The outer body of a motor's rotor joins a magnet ring to a robot joint's carrier. From the carrier's face, which is zero, the ring occupies 5 to 29 mm. It is a steel sleeve of 70.10 to 70.13 mm diameter and 22 mm length, with a 1 mm aluminium collar of 69.8 mm at each end, and it must hold without turning. The carrier has a 62 g6 spigot, or a 74 H7 cup that reaches at most 3 mm over the outside, and six M2.5 screws on a 67 mm circle, none reaching deeper than 4 mm. A fixed stator, 61 mm across, ends 5.3 mm from zero. The joint leaves 82 mm of diameter. Peak torque is 2.0 N m, the temperature runs from -20 to 115 °C, and the whole motor is short of mass. The yearly number is 2,000.

Mass points to aluminium: this shape weighs 32 g in 6061-T6 and 93 g in steel. It is turned from tube, then slotted and tapped, and anodised black.

The bore is 70 mm, -0.02/+0.01, for a shrink fit of 0.09 to 0.15 mm. At 115 °C the shell outgrows the steel by 0.077 mm, so the loosest pair still grips. A 68.6 mm shoulder at 5 mm stops the ring.

The flange is 2.8 mm thick, which leaves 2.5 mm of full thread under the countersinks, and its inner face clears the stator by 2.5 mm. Behind it the bore opens to 70.6 mm, so tap and slot cutter run out freely. Six arc slots, 3 mm wide, take off nearly 3 g.

Ten grooves, 1.2 mm wide, take off 6 g and add some 40 cm² of surface; 1.1 mm of wall remains under them. The outside is turned to 73.94 mm, because the shrink fit and anodising swell it towards 74.

CAD program (FreeCAD, mm):

```python
"""Rotor shell. z = 0 is the flange's face, on which the carrier sits; the brief's depths from it run toward -z."""

import FreeCAD as App
import Part
from FreeCAD import Vector

EDGE, LEAD_IN = 0.3, 0.5
ROTOR_D, ROTOR_L, RIM_EDGE = 74, 29, 0.4  # the plain land beside the flange is the pilot for a cupped carrier, H7 and 3 deep at most
SWELL = 0.06  # the outside is turned so much under size, as the shrink fit and the anodising swell it
SHELL_D = ROTOR_D - SWELL
FLANGE_BORE = 62  # H7, the pilot for a carrier with a g6 spigot
FLANGE_T = 2.8  # one diameter of full thread under the countersink
RELIEF_D, RELIEF_L = 70.6, 1.4  # run-out for the tap and the slots behind the flange
SHOULDER_BORE, SHOULDER_Z = 68.6, 5
SHELL_BORE = 70
GROOVES, GROOVE_PITCH, FIRST_GROOVE, GROOVE_W, GROOVE_DEPTH = 10, 2.4, 6, 1.2, 0.9
ROTOR_PCD, ROTOR_SCREWS = 67, 6
ROTOR_THREAD = 2.5
ROTOR_SINK_D = 3.1
VENT_W, VENT_ARC = 3, 31

ORIGIN, UP, DOWN = Vector(0, 0, 0), Vector(0, 0, 1), Vector(0, 0, -1)


def turned(profile):
    """A turned piece, from the (diameter, z) corners of its half section."""
    points = [Vector(d / 2, 0, z) for d, z in profile]
    section = Part.Face(Part.makePolygon(points + points[:1]))
    return section.revolve(ORIGIN, UP, 360)


def polar(radius, angle, ahead=0):
    """The point at a radius and angle about the axis, moved ahead along the tangent."""
    return App.Rotation(UP, angle).multVec(Vector(radius, ahead, 0))


relief_end = -FLANGE_T - RELIEF_L
shell = turned([
    (FLANGE_BORE + 2 * EDGE, 0), (SHELL_D - 2 * RIM_EDGE, 0), (SHELL_D, -RIM_EDGE),
    (SHELL_D, EDGE - ROTOR_L), (SHELL_D - 2 * EDGE, -ROTOR_L),
    (SHELL_BORE + 2 * EDGE, -ROTOR_L), (SHELL_BORE, EDGE - ROTOR_L), (SHELL_BORE, -SHOULDER_Z),
    (SHOULDER_BORE, -SHOULDER_Z), (SHOULDER_BORE, relief_end), (RELIEF_D, relief_end), (RELIEF_D, -FLANGE_T),
    (FLANGE_BORE + 2 * LEAD_IN, -FLANGE_T), (FLANGE_BORE, LEAD_IN - FLANGE_T), (FLANGE_BORE, -EDGE),
])

groove_in, groove_out = ROTOR_D - 2 * GROOVE_DEPTH, ROTOR_D + 2 * GROOVE_DEPTH
for k in range(GROOVES):
    z = -FIRST_GROOVE - k * GROOVE_PITCH
    low, high = z - GROOVE_W / 2, z + GROOVE_W / 2
    shell = shell.cut(turned([(groove_in, low), (groove_out, low), (groove_out, high), (groove_in, high)]))

r, w, a = ROTOR_PCD / 2, VENT_W / 2, VENT_ARC / 2
slot = Part.Wire([
    Part.Arc(polar(r + w, -a), polar(r + w, 0), polar(r + w, a)).toShape(),
    Part.Arc(polar(r + w, a), polar(r, a, w), polar(r - w, a)).toShape(),
    Part.Arc(polar(r - w, a), polar(r - w, 0), polar(r - w, -a)).toShape(),
    Part.Arc(polar(r - w, -a), polar(r, -a, -w), polar(r + w, -a)).toShape(),
])
vent = Part.Face(slot).extrude(Vector(0, 0, -FLANGE_T))

screw_at = Vector(ROTOR_PCD / 2, 0, 0)
hole = Part.makeCylinder(ROTOR_THREAD / 2, FLANGE_T, screw_at, DOWN)
sink = Part.makeCone(ROTOR_SINK_D / 2, ROTOR_THREAD / 2, (ROTOR_SINK_D - ROTOR_THREAD) / 2, screw_at, DOWN)
screw_hole = hole.fuse(sink)

for k in range(ROTOR_SCREWS):
    angle = k * 360 / ROTOR_SCREWS
    shell = shell.cut(vent.rotated(ORIGIN, UP, angle + 180 / ROTOR_SCREWS))
    shell = shell.cut(screw_hole.rotated(ORIGIN, UP, angle))

result = shell
Part.show(result)
```
